Two legs carry a robot's drive screws, and this member ties them together inside a plastic hull. Datum: the middle between the legs, x across, z 0 on the legs' top faces. At x ±210 each leg has a 59 mm spigot, M5 threads on a 70 mm circle (on the axes), two more 51 inboard at y ±8, and a 4 mm dowel 61 inboard. Each top face is a 61 mm square on its corner, with a tail 26 wide reaching 66 inboard; a rubber seal 4.5 wide rings it and must be pressed. Motors with 79 mm flanges are bolted through onto a face at z 6, which also sets an O-ring's squeeze. A battery tray, 152 wide, rests at z 4 on M4 screws at (±48,±26), into chassis posts ending at z -0.5. The hull's floor is at z -17, but slopes up between about x ±85 and ±104 and lies at -2 in its arms, whose roof is above z 30. A jammed screw bends each end with 49 N m about the fore-and-aft axis. Yearly volume: 300.

The 49 N m has to pass under a low battery tray, so depth must lie below it in the middle and above the legs' plane in the arms. One 6061 extrusion gives both: a deck with a 40 mm box under it and two 4 mm flanges on top. Milling leaves the box under the tray and the flanges in the arms, and they overlap between.

The arms' plain section is the weaker: a deck of 42 x 6.5 with flanges 16.5 high, I = 15,700 mm⁴. It bears 49,000 x 16 / 15,700 = 50 MPa, well under 6061-T6's yield of about 240. Stress round the bolts is higher and has to be tested.

The ends are milled on both faces to 6 mm, since that thickness sets the motor's height and the O-ring's squeeze. They widen to a 70 mm square on its corner, which covers the seal. A 59.3 mm bore clears each spigot, and four ears take the tray's screws.

The model, in build123d:

```python
"""Beam. Ties the legs together: a stalled screw's 49 N m rolls each by 0.6 degrees.

Heights here are from the screws' undersides: the brief's z 0 is z 180. LEG_TOP alone is from the screws' axis, at AXLE_Z: it is the ledge under the hull's floor, 5 below the legs' top faces."""

import math
from build123d import *

TRACK = 420
AXLE_Z = 100
LEFT, RIGHT = -1, 1
SIDES = (LEFT, RIGHT)
LEG_TOP = 75
SPIGOT_D = 59
MOTOR_BOLT_R = 35
BEAM_BOLT = (-51, 8)
LEG_PIN_X = -61
LEG_PIN_D = 4
PLATFORM_HALF = 30.5
PLATFORM_CORNER = 9
LEG_SEAL_GAP = 2
LEG_SEAL_W = 4.5
WALL = 3
ARM_UNDER_Z = AXLE_Z + LEG_TOP
BEAM_Z, BEAM_T, BEAM_SKIM, BEAM_HALF, BEAM_SCREW, BEAM_EAR_R = ARM_UNDER_Z + WALL + LEG_SEAL_GAP, 6, 0.5, 21, (48, 26), 6  # both faces of its ends are milled, to 6 +-0.05
BEAM_BAR, BEAM_WING, BOX_HALF, BOX_WALL, BOX_Z, FLANGE_TOP = 255, 45, 20, 4, 164, 203  # half the length of its extruded bar, and the section
BOX_END, FLANGE_SPAN, BEAM_ROOT_R = 85, (75, 168), 5  # where its slopes of 45 degrees begin
DECK_LOW, DECK_HIGH, BEAM_BORE = BEAM_Z - BEAM_SKIM, BEAM_Z + BEAM_T + BEAM_SKIM, SPIGOT_D + 0.3
MOTOR_Z = BEAM_Z + BEAM_T
TRAY_Z = 184
CLEARANCE = {3: 3.4, 4: 4.5, 5: 5.5}


def polar(radius, degrees):
    return radius * math.cos(math.radians(degrees)), radius * math.sin(math.radians(degrees))


def mirrored(points):
    """The points on both sides of the middle plane."""
    return [(side * x, *rest) for x, *rest in points for side in (SIDES if x else (RIGHT,))]


def four(x, y):
    return [(a * x, b * y) for a in SIDES for b in SIDES]


def ring(corners, z=0, inset=0):
    """A closed outline through anticlockwise corners (x, y, radius), its edges moved in by inset (one number, or one for each edge)."""
    count = len(corners)
    insets = list(inset) if isinstance(inset, (list, tuple)) else [inset] * count
    points = [Vector(x, y, z) for x, y, _ in corners]
    ways = [(points[(k + 1) % count] - points[k]).normalized() for k in range(count)]
    bends = []
    for k, (_, _, radius) in enumerate(corners):
        before, after, a, b = ways[k - 1], ways[k], insets[k - 1], insets[k]
        turn = before.cross(after).Z
        corner = points[k] + (after * a - before * b) / turn
        radius = radius and max(radius - math.copysign(1, turn) * min(a, b), 0.6 * radius)
        half = math.radians(before.get_angle(after)) / 2
        middle = corner + (after - before).normalized() * radius * (1 / math.cos(half) - 1)
        bends.append((corner - before * radius * math.tan(half), middle, corner + after * radius * math.tan(half), radius))
    edges = []
    for k, (start, middle, end, radius) in enumerate(bends):
        edges += [Edge.make_three_point_arc(start, middle, end)] if radius else []
        edges.append(Edge.make_line(end, bends[(k + 1) % count][0]))
    return Wire(edges)


def plan(half, z=0, inset=0):
    """A symmetric outline from its right half; a list of insets runs along that half, with those of the edges that cross the middle at its ends."""
    whole = [*half, *((-x, y, r) for x, y, r in half[::-1] if x)]
    if isinstance(inset, (list, tuple)):
        front, back = (inset[:1] if half[0][0] else []), (inset[-1:] if half[-1][0] else [])
        along = inset[len(front) : len(inset) - len(back)]
        inset = [*along, *back, *along[::-1], *front]
    return ring(whole, z, inset)


def pin(x, y, start, end, diameter):
    return Solid.make_cylinder(diameter / 2, abs(end - start), Plane((x, y, min(start, end))))


def leg_bolts():
    """The tapped holes in a leg's top, from its axis: four for the motor, two for the beam."""
    return [polar(MOTOR_BOLT_R, a) for a in (0, 90, 180, 270)], [(BEAM_BOLT[0], way * BEAM_BOLT[1]) for way in SIDES]


def beam_holes():
    """(x, y, diameter) of the beam's holes for bolts and dowels."""
    legs = mirrored([(TRACK / 2 + x, y, CLEARANCE[5]) for bolts in leg_bolts() for x, y in bolts])
    return legs + mirrored([(TRACK / 2 + LEG_PIN_X, 0, LEG_PIN_D + 0.1)]) + [(x, y, CLEARANCE[4]) for x, y in four(*BEAM_SCREW)]


def whole(quarter):
    """The corners of an outline that is symmetric both ways, from those of its first quarter."""
    half = [*((x, -y, r) for x, y, r in quarter[::-1] if y), *quarter]
    return [*half, *((-x, -y, r) for x, y, r in half)]


def beam_section():
    """Outline and void of the extrusion, as (y, z, corner radius): a deck with a box under it and two flanges on it."""
    inner = BOX_HALF - BOX_WALL
    half = [(BOX_HALF, BOX_Z, 0.5), (BOX_HALF, DECK_LOW, 0.5), (BEAM_WING, DECK_LOW, 0.5), (BEAM_WING, DECK_HIGH, 0.5), (BOX_HALF, DECK_HIGH, 0.5), (BOX_HALF, FLANGE_TOP, 1), (inner, FLANGE_TOP, 1), (inner, DECK_HIGH, 1)]
    return plan(half), plan([(inner, BOX_Z + BOX_WALL, 1), (inner, DECK_LOW, 1)])


def beam_plan(ears=True):
    """The corners of the beam from above: its ends cover the legs' seals, and four ears take the tray's screws."""
    tip, corner, (x, y) = (PLATFORM_HALF + LEG_SEAL_W) * math.sqrt(2), PLATFORM_CORNER + LEG_SEAL_W, BEAM_SCREW
    reach = y + BEAM_EAR_R * math.sqrt(2) - BEAM_HALF
    ear = [(x + reach, BEAM_HALF, 10), (x, BEAM_HALF + reach, BEAM_EAR_R), (x - reach, BEAM_HALF, 10)]
    return whole([(TRACK / 2 + tip, 0, corner), (TRACK / 2, tip, corner), (TRACK / 2 - tip + BEAM_HALF, BEAM_HALF, 20), *(ear if ears else [])])


def beam_side():
    """The beam from ahead: the box is left under the battery and the flanges in the arms, and they overlap between."""
    end, rise, (inboard, outboard) = BEAM_BAR + 1, FLANGE_TOP + 1, FLANGE_SPAN
    under = [(BOX_END - 1, BOX_Z - 1, 0), (BOX_END + BEAM_Z - BOX_Z, BEAM_Z, BEAM_ROOT_R), (end, BEAM_Z, 0)]
    over = [(end, MOTOR_Z, 0), (outboard, MOTOR_Z, BEAM_ROOT_R), (outboard - rise + MOTOR_Z, rise, 0), (inboard + rise - TRAY_Z, rise, 0), (inboard, TRAY_Z, BEAM_ROOT_R)]
    return plan(under + over)


outline, void = beam_section()
with BuildPart() as beam:
    extrude(Plane.YZ.offset(-BEAM_BAR) * Face(outline, [void]), 2 * BEAM_BAR, dir=(1, 0, 0))
    extrude(Plane.XZ.offset(BEAM_WING) * Face(beam_side()), 2 * BEAM_WING, dir=(0, 1, 0), mode=Mode.INTERSECT)
    extrude(Face(ring(beam_plan(), BOX_Z)), FLANGE_TOP - BOX_Z, dir=(0, 0, 1), mode=Mode.INTERSECT)
    add([pin(x, y, DECK_LOW, DECK_HIGH, diameter) for x, y, diameter in beam_holes() + mirrored([(TRACK / 2, 0, BEAM_BORE)])], mode=Mode.SUBTRACT)

result = beam.part
```
